We need the cover for a kettle's spout. It closes by its own weight, opens when water pushes it, and always falls back.

Datum: the centre of the spout's mouth, with x along the mouth's plane toward the kettle. The mouth's rim is a flat oval, about 13 mm along x and 12 mm across. Standing, the plane rises 12 degrees toward the kettle. A 2.5 mm hinge pin lies across at x = 14, 1.35 mm below the plane, with 12.5 mm between its head and its rolled end. A 4 mm wide post holds the pin in the middle. On the post a stop tongue, 1.5 mm wide, ends 2.5 mm from the pin's axis and lies in the flap's plane at 70 degrees open.

Steam at 160 Pa should not lift it; 300 Pa should. It is wet and at 100 °C in use. Yearly need: 200,000.

Weight is the only closing force, so thickness sets the lifting pressure. In 0.8 mm 304 the flap weighs about 2.9 g, a moment of some 0.33 N·mm about the pin. Steam on the mouth's 104 mm², 14 mm from the pin, balances that at about 230 Pa, between the two limits.

The underside is flat over the rim, which makes a metal seat, and droops beyond it to a 19 mm wide oval. The nose reaches 12.5 mm ahead of the mouth's centre.

The tail is 12 mm wide, which leaves 0.5 mm of end play on the pin. A 4.4 mm slot clears the post, and the two prongs curl 290 degrees round a 2.7 mm bore. The slot ends 2.5 mm from the pin, so its end meets the tongue at 70 degrees. The flap then stands 58 degrees above level and falls shut.

It is blanked, crowned, trimmed and tumbled, then the tail is curled.

The part in FreeCAD (millimetres):

```python
"""Flap."""

import math
import FreeCAD as App
import Part
from FreeCAD import Vector

FLAP_REACH, FLAP_NOSE, FLAP_WIDTH, FLAP_TAIL = 14, 12.5, 19, 12  # mouth to pin, mouth to nose, widths
FLAP_T = 0.8
FLAP_CURL = 290
FLAP = [(14, -2.2, 0), (9, FLAP_T, 8), (0, FLAP_T, 0)]  # flat over the mouth, drooping to the edge
PIN_HOLE = 2.7
LUG_WIDTH = 4
LUG_STOP = 2.5
SLOT_WIDTH = LUG_WIDTH + 0.4
TAIL_FILLET = 5


def section():
    """A cut through the sheet metal, from the middle of the mouth to the edge."""
    (edge_y, edge_z, _), (corner_y, top, radius), _ = FLAP
    droop = math.atan2(top - edge_z, edge_y - corner_y)
    s, c = math.sin(droop), math.cos(droop)
    bend_y, bend_z = corner_y - radius * math.tan(droop / 2), top - radius  # centre of the bend
    inner = radius - FLAP_T

    def on_bend(r, angle):
        return Vector(0, bend_y + r * math.sin(angle), bend_z + r * math.cos(angle))

    inner_start, inner_end = on_bend(inner, 0), on_bend(inner, droop)
    outer_start, outer_end = on_bend(radius, droop), on_bend(radius, 0)
    lower_edge = Vector(0, edge_y - FLAP_T * s, edge_z - FLAP_T * c)
    upper_edge = Vector(0, edge_y, edge_z)
    lower_middle, upper_middle = Vector(0, 0, top - FLAP_T), Vector(0, 0, top)
    edges = [
        Part.LineSegment(lower_middle, inner_start).toShape(),
        Part.Arc(inner_start, on_bend(inner, droop / 2), inner_end).toShape(),
        Part.LineSegment(inner_end, lower_edge).toShape(),
        Part.LineSegment(lower_edge, upper_edge).toShape(),
        Part.LineSegment(upper_edge, outer_start).toShape(),
        Part.Arc(outer_start, on_bend(radius, droop / 2), outer_end).toShape(),
        Part.LineSegment(outer_end, upper_middle).toShape(),
        Part.LineSegment(upper_middle, lower_middle).toShape(),
    ]
    return Part.Face(Part.Wire(edges))


def flap_outline(tail):
    """The flap from above, about the middle of the mouth, with a straight forked tail."""
    a, b = FLAP_NOSE, FLAP_WIDTH / 2
    side, slot = FLAP_TAIL / 2, SLOT_WIDTH / 2
    stop = FLAP_REACH - LUG_STOP

    # where the fillet between ellipse and tail touches the ellipse
    s = side / b
    for _ in range(30):
        n = math.hypot(b * math.sqrt(1 - s * s), a * s)
        s = (side + TAIL_FILLET) / (b + TAIL_FILLET * a / n)
    t = math.asin(s)
    n = math.hypot(b * math.cos(t), a * s)
    touch_x, touch_y = a * math.cos(t), b * s
    fillet_x = touch_x + TAIL_FILLET * b * math.cos(t) / n

    # halfway along the fillet
    half = math.atan2(b * math.cos(t), a * s) / 2
    mid_x = fillet_x - TAIL_FILLET * math.sin(half)
    mid_y = side + TAIL_FILLET * (1 - math.cos(half))

    nose = Part.ArcOfEllipse(Part.Ellipse(Vector(0, 0, 0), a, b), t, 2 * math.pi - t).toShape()
    fillet_1 = Part.Arc(
        Vector(touch_x, -touch_y, 0), Vector(mid_x, -mid_y, 0), Vector(fillet_x, -side, 0)
    ).toShape()
    fork = Part.makePolygon([
        Vector(fillet_x, -side, 0),
        Vector(tail, -side, 0),
        Vector(tail, -slot, 0),
        Vector(stop, -slot, 0),
        Vector(stop, slot, 0),
        Vector(tail, slot, 0),
        Vector(tail, side, 0),
        Vector(fillet_x, side, 0),
    ])
    fillet_2 = Part.Arc(
        Vector(fillet_x, side, 0), Vector(mid_x, mid_y, 0), Vector(touch_x, touch_y, 0)
    ).toShape()
    return Part.Face(Part.Wire([nose, fillet_1] + fork.Edges + [fillet_2]))


tail = FLAP_REACH
curl = FLAP_CURL

# round at the nose, straight towards the pin
nose = section().revolve(Vector(0, 0, 0), Vector(0, 0, 1), 180)
straight = section().extrude(Vector(tail, 0, 0))
flap = nose.multiFuse([straight, straight.mirror(Vector(0, 0, 0), Vector(0, 1, 0))])
outline = flap_outline(tail).translated(Vector(0, 0, -10))
flap = flap.removeSplitter().common(outline.extrude(Vector(0, 0, 20)))

# both prongs of the tail curl round the pin
prong = (FLAP_TAIL - SLOT_WIDTH) / 2
prong_y = (FLAP_TAIL + SLOT_WIDTH) / 4
curls = []
for y in (-prong_y, prong_y):
    end = Part.Face(Part.makePolygon([
        Vector(tail, y - prong / 2, 0),
        Vector(tail, y + prong / 2, 0),
        Vector(tail, y + prong / 2, FLAP_T),
        Vector(tail, y - prong / 2, FLAP_T),
        Vector(tail, y - prong / 2, 0),
    ]))
    curls.append(end.revolve(Vector(tail, 0, -PIN_HOLE / 2), Vector(0, 1, 0), curl))

result = flap.multiFuse(curls).removeSplitter()
Part.show(result)
```
